A camp chair's seat rail ends short of the bolt on which the back turns. Two of these parts, one on each side of the rail, bridge the gap.

Requirements, with the bolt's axis as datum:

- The bolt is M8. A 20 mm tube turns on it between the pair.
- The rail is a 22 mm round tube. Its axis runs 24 mm below the bolt and its end is 50 mm ahead.
- The rail has 6.3 mm cross holes 62 and 96 mm ahead of the bolt.
- On the outer side, the next part is 7 mm from the rail's flank. It has a rivet head that stands only 4.2 mm from the flank, and sweeps across this part as the chair folds.
- The seat cloth pulls the bolt sideways, across the chair, with an estimated 550 N shared by the pair.
- It lives outdoors, and 240,000 are needed a year.

The sideways pull bends the part across its thin direction, and the worst section is at the first rail hole, 66.5 mm from the bolt. Each part takes 275 N, or 18.3 N·m.

I use 3 mm S355 strip and make it 48 mm wide there. Less the hole, 41.7 × 3² / 6 = 62.6 mm³, which gives 292 MPa. A plain 22 mm strap would see about 780 MPa and yield.

Width is needed only at that hole, so the outline tapers along straight tangents to 11 mm radii round the bolt and the second rivet. Three millimetres also leaves 4 mm to the next part outside, and 1.2 mm to its rivet head as the chair folds, so the plate can't be much thicker. The bolt hole is 8.3 mm and the rivet holes 6.3 mm. A flat blank with no bends suits a progressive die at this volume, and the same piece fits either side of the rail. It is tumbled and powder coated.

The model, in FreeCAD:

```python
"""Hinge plate. In pairs, at the rear of each seat rail."""

from math import acos, atan2, cos, degrees, hypot, radians, sin
import FreeCAD as App
import Part
from FreeCAD import Vector


def polar(centre, length, angle):
    return centre + Vector(length * cos(radians(angle)), length * sin(radians(angle)), 0)


PLATE = 3
HOLE_6 = 6.3
HOLE_8 = 8.3
PLATE_DROP, PLATE_RIVETS, PLATE_R = 24, (62, 96), 11
WAIST_R = 24  # the hinge plates are widest at their first rivet, where the sling's pull bends them sideways

holes = [Vector(u, -PLATE_DROP, -PLATE / 2) for u in PLATE_RIVETS]
eye, waist, tail = Vector(0, 0, -PLATE / 2), *holes


def flanks(end):
    """Bearings from the waist of the two tangent points towards an end."""
    dx, dy = end.x - waist.x, end.y - waist.y
    bearing = degrees(atan2(dy, dx))
    spread = degrees(acos((WAIST_R - PLATE_R) / hypot(dx, dy)))
    return bearing - spread, bearing + spread


def arc(centre, radius, start, end):
    return Part.Arc(
        polar(centre, radius, start),
        polar(centre, radius, (start + end) / 2),
        polar(centre, radius, end),
    ).toShape()


def flank(start, start_r, end, end_r, angle):
    return Part.LineSegment(polar(start, start_r, angle), polar(end, end_r, angle)).toShape()


eye_top, eye_bottom = flanks(eye)
tail_bottom, tail_top = flanks(tail)

outline = Part.Wire([
    flank(waist, WAIST_R, tail, PLATE_R, tail_bottom),
    arc(tail, PLATE_R, tail_bottom, tail_top),
    flank(tail, PLATE_R, waist, WAIST_R, tail_top),
    arc(waist, WAIST_R, tail_top, eye_top),
    flank(waist, WAIST_R, eye, PLATE_R, eye_top),
    arc(eye, PLATE_R, eye_top, eye_bottom),
    flank(eye, PLATE_R, waist, WAIST_R, eye_bottom),
    arc(waist, WAIST_R, eye_bottom, tail_bottom + 360),
])

plate = Part.Face(outline).extrude(Vector(0, 0, PLATE))
plate = plate.cut(Part.makeCylinder(HOLE_8 / 2, PLATE, eye))
for hole in holes:
    plate = plate.cut(Part.makeCylinder(HOLE_6 / 2, PLATE, hole))

result = plate
Part.show(result)
```
